This part sits on the rear end of a motor's stator stack, under the coils, and carries a ring-shaped circuit board. Heights are from the stack's end face, radii from the shaft's axis.

- Stack: 42 mm bore, 12 teeth 5.4 mm wide at 0°, 30° and so on. Slots run from radius 22.3 to 35.5 mm beside each tooth, and open to the bore through mouths 2.4 mm wide.
- Slot papers and wedges stand out 3.5 mm. The wedges, 5.3 mm wide at the slot's mouth, are pushed in from this end after winding.
- Coils: 84 turns of 0.56 mm wire round each tooth, between radii 23.5 and 35 mm, with heads that may reach 8.7 mm.
- Board: underside at 12.5 mm, three 2.4 mm holes at radius 37.3 mm, at 60°, 180° and 300°. It is 1.6 mm thick, and its screws are 2.2 x 6.5 mm.
- A 2 mm key passes at 270°, from radius 39 mm outward.
- The housing's bore is 80 mm.
- About 150 °C, 400 V class. One per motor, 10,000 a year.

The ring copies the stack's teeth and is 3.5 mm thick, level with the papers, so the wire bends over plastic and never over a steel edge. Square edges of glass-filled plastic could still cut the enamel of wire that is pulled over them. From the coil's inner end at 23.5 mm outward, both long top edges of every tooth therefore have a 0.5 mm radius; further in, they stay square under the horn. The same turns run over the insulator at the stack's front end, and its designer is asked for the same radius. It is 78.2 mm outside, and the feet of the posts reach out to radius 39.6 mm, still 0.4 mm clear of the housing.

Wire must stay between two walls. A fence 1.5 mm thick stands outside the coil heads, and a horn on each tooth keeps turns out of the wedge's way. Both rise to 8.5 mm, about the height of the heads.

Three posts, 4.4 mm at the top, reach the board at 12.5 mm. They stand behind teeth, and their 1.85 mm holes take small thread-forming screws. A 2.4 mm notch lets the key pass.

PPS-GF40 holds its shape at 150 °C. Solid teeth would be thick lumps in the moulding, so they are cored from the stack's side to walls of 1.6 mm. Every feature draws along the axis, and all but the straight screw holes and the 0.5 mm steps where the rounded edges end have 0.6° of draft or more, so the mould needs no slides.

The model, in CadQuery:

```python
"""End insulator."""

from math import cos, radians, sin, tan
import cadquery as cq

CORE_DRAFT = 3
STATOR_BORE = 42
TEETH = 12
TOOTH_W, SHOE_X, YOKE_X, SLOT_MOUTH, SLOT_R = 5.4, 22.3, 35.5, 2.4, 0.5
HALF_SLOT = 180 / TEETH
INSULATOR_D, INSULATOR_BORE, INSULATOR_T, INSULATOR_WALL, MOULD_DRAFT = 78.2, 42.2, 3.5, 1.6, 0.6
FENCE_D, FENCE_T, FENCE_H, HORN_T, HORN_W = 76.6, 1.5, 8.5, 1.6, 5.2
POST_R, POST_D, POST_H, POST_HOLE, POST_HOLE_L, POST_START = 37.3, 4.4, 12.5, 1.85, 6, 60
COIL_FROM = 23.5
COIL_TO = 35
EDGE_R = 0.5  # spares the enamel of wire that is pulled over the teeth
KEYWAY_R = 41.1
KEY_PASS_W, KEY_PASS_R = 2.4, 38.6


def turned(x, y, angle):
    a = radians(angle)
    return x * cos(a) - y * sin(a), x * sin(a) + y * cos(a)


def slope(length, angle):
    return length * tan(radians(angle))


POSTS = [turned(POST_R, 0, POST_START + 120 * k) for k in range(3)]


def slot_wall():
    """Half a slot, from the shoe round to the middle of the yoke, beside the tooth that lies on +x."""
    return [(SHOE_X, TOOTH_W / 2), (YOKE_X, TOOTH_W / 2), (YOKE_X, slope(YOKE_X, HALF_SLOT))]


def whole_slot(half):
    """Corners beside the tooth on +x, turned and mirrored into a slot that lies on +x."""
    side = [turned(x, y, -HALF_SLOT) for x, y in half]
    return side + [(x, -y) for x, y in side[-2::-1]]


def slot_corners():
    mouth = [(x, slope(x, HALF_SLOT) - SLOT_MOUTH / 2 / cos(radians(HALF_SLOT))) for x in (STATOR_BORE / 2 - 2, SHOE_X)]
    return whole_slot(mouth + slot_wall())


def key_notch(width, floor):
    """Corners of a notch for the key, in a rim's lowest point."""
    return [(x, -y) for x, y in ((-width / 2, floor), (-width / 2, KEYWAY_R), (width / 2, KEYWAY_R), (width / 2, floor))]


def opening(corners, radius):
    """What is cut through the insulator inside rounded corners, widening upwards by the mould draft."""
    sharp = cq.Wire.makePolygon([cq.Vector(x, y, 0) for x, y in corners], close=True)
    low = sharp.fillet2D(radius, sharp.Vertices())
    high = low.offset2D(slope(INSULATOR_T, MOULD_DRAFT))[0].translate(cq.Vector(0, 0, INSULATOR_T))
    return cq.Workplane(obj=cq.Solid.makeLoft([low, high], True))


def around(tool, count, start=0):
    """Copies of a tool, evenly turned about the axis."""
    copies = [
        solid.rotate(cq.Vector(0, 0, 0), cq.Vector(0, 0, 1), start + 360 / count * k)
        for k in range(count)
        for solid in tool.vals()
    ]
    return cq.Workplane(obj=cq.Compound.makeCompound(copies))


def toothed_ring(outside, bore):
    lean = slope(INSULATOR_T, MOULD_DRAFT)
    ring = (
        cq.Workplane("XZ")
        .polyline([(bore / 2, 0), (outside / 2, 0), (outside / 2 - lean, INSULATOR_T), (bore / 2 + lean, INSULATOR_T)])
        .close()
        .revolve(360, (0, 0, 0), (0, 1, 0))
    )
    return ring.cut(around(opening(slot_corners(), SLOT_R), TEETH, HALF_SLOT))


def tooth_pockets():
    """What is cored out of an insulator's teeth, from the stack's side."""
    return (
        cq.Workplane("XY")
        .polarArray((COIL_FROM + COIL_TO) / 2, 0, 360, TEETH)
        .slot2D(COIL_TO - COIL_FROM, TOOTH_W - 2 * INSULATOR_WALL)
        .extrude(INSULATOR_T - INSULATOR_WALL, taper=CORE_DRAFT)
    )


def edge_rounds():
    """What is cut off the long top edges of the tooth on +x, from its horn to the yoke, to round them."""
    profile = (
        cq.Sketch()
        .push([(side * TOOTH_W / 2, INSULATOR_T) for side in (1, -1)])
        .rect(2 * EDGE_R, 2 * EDGE_R)
        .reset()
        .push([(side * (TOOTH_W / 2 - EDGE_R), INSULATOR_T - EDGE_R) for side in (1, -1)])
        .circle(EDGE_R, mode="s")
        .reset()
    )
    # The square's inner lower quarter lies wholly within the circle
    return cq.Workplane("YZ", origin=(COIL_FROM, 0, 0)).placeSketch(profile).extrude(YOKE_X - COIL_FROM)


def insulator_ring():
    """The insulator without its posts: cored teeth with rounded edges, two notches, fence and horns. The key runs in the notch at 270°; the one at 90° stays empty."""
    lean = slope(FENCE_H - INSULATOR_T, MOULD_DRAFT)
    notch = opening(key_notch(KEY_PASS_W, KEY_PASS_R), 0.1 * KEY_PASS_W)
    # A fence outside the coil heads, and inside each a horn that keeps the wire off the wedge's way
    fence = (
        cq.Workplane("XZ")
        .polyline([(FENCE_D / 2 - FENCE_T, INSULATOR_T), (FENCE_D / 2, INSULATOR_T), (FENCE_D / 2 - lean, FENCE_H),
                   (FENCE_D / 2 - FENCE_T + lean, FENCE_H)])
        .close()
        .revolve(360, (0, 0, 0), (0, 1, 0))
    )
    horns = (
        cq.Workplane("XY", origin=(0, 0, INSULATOR_T))
        .polarArray(COIL_FROM - HORN_T / 2, 0, 360, TEETH)
        .rect(HORN_T, HORN_W)
        .extrude(FENCE_H - INSULATOR_T, taper=MOULD_DRAFT)
    )
    return (
        toothed_ring(INSULATOR_D, INSULATOR_BORE)
        .cut(tooth_pockets())
        .cut(around(edge_rounds(), TEETH))
        .cut(around(notch, 2))
        .union(fence)
        .union(horns)
    )


# The rear insulator, with posts for the winding board
posts = (
    cq.Workplane("XY")
    .pushPoints(POSTS)
    .circle(POST_D / 2 + slope(POST_H, MOULD_DRAFT))
    .extrude(POST_H, taper=MOULD_DRAFT)
)
post_holes = (
    cq.Workplane("XY", origin=(0, 0, POST_H - POST_HOLE_L))
    .pushPoints(POSTS)
    .circle(POST_HOLE / 2)
    .extrude(POST_HOLE_L)
)

result = insulator_ring().union(posts).cut(post_holes)
```
